Beside the lifting ram of a gantry robot stands an upright cable chain. Its fixed end needs a firm post on the carriage's deck.

- Foot: on a flat 8 mm steel deck, the datum for heights.
- Chain: 150 mm wide. Its end bracket lies flat against the post's rear face and is held by two M8 screws, 70 mm apart across, 300 mm over the deck. They reach 10 mm past the bracket.
- Two steel guide plates join the post's left and right sides and run back along the chain. They should leave about 5 mm beside it.
- Chain, cables and guide weigh about 25 kg and are shaken sideways at 1 m/s².
- Oil mist, indoors.
- One in each machine, twelve a year.

The forces are small: 25 kg at 1 m/s² is 25 N. So the chain's width and the screws decide the section, not the strength.

A 160 x 80 mm box section puts the guide plates 160 mm apart, which leaves 5 mm on each side of the 150 mm chain. Its 8 mm wall gives an M8 screw a full thread, so no nut has to be held inside a closed tube. The screws' last 2 mm stand free in the hollow.

The post is 335 mm long and ends 35 mm above the screws, which keeps the threads away from the cut edge.

It is sawn from S355 stock, and the two holes are drilled and tapped through the rear wall only. It is painted with the deck after welding.

The model, in FreeCAD:

```python
"""Chain post."""

import FreeCAD as App
import Part
from FreeCAD import Vector

DECK_TOP = 4230
TONGUE_AT = 70
NARROW_BOLTS = 70
Z_CHAIN_PIN = 4600
CHAIN_POST = (160, 80, 8)
CHAIN_POST_L = 335


def row(count, pitch, middle=0):
    return [middle + (k - (count - 1) / 2) * pitch for k in range(count)]


def rounded_bar(a, b, radius, length):
    bar = Part.makeBox(a, b, length, Vector(-a / 2, -b / 2, 0))
    upright = [e for e in bar.Edges if abs(e.Vertexes[0].Z - e.Vertexes[-1].Z) > length / 2]
    return bar.makeFillet(radius, upright)


def tube(a, b, wall, length):
    outer = rounded_bar(a, b, 2 * wall, length)
    inner = rounded_bar(a - 2 * wall, b - 2 * wall, wall, length)
    return outer.cut(inner)


p = tube(*CHAIN_POST, CHAIN_POST_L)

# pin holes, through the wall on the +y side only
for x in row(2, NARROW_BOLTS):
    p = p.cut(Part.makeCylinder(8 / 2, CHAIN_POST[1], Vector(x, 0, Z_CHAIN_PIN - TONGUE_AT - DECK_TOP), Vector(0, 1, 0)))

result = p
Part.show(result)
```
